- Keeps dust and water jets (IP55) out of the joint between a busbar casing and a plug-in outlet screwed to its side.
- Positions in mm from the outlet's centreline at the casing's mid-height; x along the run, y up.
- Casing: flat painted steel with a window 22 x 107 centred at (0, 5), widened by a 20 x 11 bay centred at (11, 53).
- Outlet flange: flat, 64 x 115, centred at (0, 5).
- Four round spacers, 5 in diameter, at x = ±27, y = -45 and 55, hold the flange 1.0 off the casing.
- A snap leg of the outlet's flap comes through the flange into this gap, through a hole at x = -27.7 to -25.1, y = 37.5 to 46.5. Water can enter there.
- Squeeze wanted: 25 to 40%.
- Indoors, casing at about 55 °C. 80,000 a year.

The gap is fixed at 1.0 mm by the spacers, so the thickness sets the squeeze: 1.5 mm foam is pressed by a third. It is soft closed-cell EPDM, which keeps water out of its own body, cut flat on a steel-rule die.

The eye is 42 x 107 mm. That reaches the outer edge of the window's bay at x = 21 and leaves the whole opening free. The snap leg's hole must stay on the wet side, so both long edges are cut back over 88 mm. A band 3.5 mm wide remains there, ending at x = ±24.5, just inside the hole. Only one edge needs the cut, but with both the gasket is symmetrical and fits any way round.

The corners stay full width to surround the spacers, whose 5 mm holes also locate the gasket. About 1,450 mm² of foam at no more than 0.05 MPa pushes back with under 75 N, a light load for four small screws.

CAD program (CadQuery, mm):

```python
"""Outlet gasket."""

import cadquery as cq

OUTLET_UP = 5
WINDOW = (22, 107)
GASKET_T = 1.5
BASE = (64, 115)
BASE_R = 4
GASKET_EYE, GASKET_WAIST, SPACER_D = (42, WINDOW[1]), (15, 88), 5
BASE_SCREWS = [(sx * 27, OUTLET_UP + sy * 50) for sx in (-1, 1) for sy in (-1, 1)]


def pair(x, y=0):
    return [(-x, y), (x, y)]


MIDDLE = [(0, OUTLET_UP)]

gasket = (
    cq.Workplane("XY")
    .pushPoints(MIDDLE)
    .rect(*BASE)
    .extrude(GASKET_T)
    .edges("|Z")
    .fillet(BASE_R)
    .pushPoints(MIDDLE)
    .rect(*GASKET_EYE)
    .cutBlind(GASKET_T)
    .pushPoints(pair(BASE[0] / 2, OUTLET_UP))
    .rect(*GASKET_WAIST)
    .cutBlind(GASKET_T)
    .pushPoints(BASE_SCREWS)
    .circle(SPACER_D / 2)
    .cutBlind(GASKET_T)
)

result = gasket
```
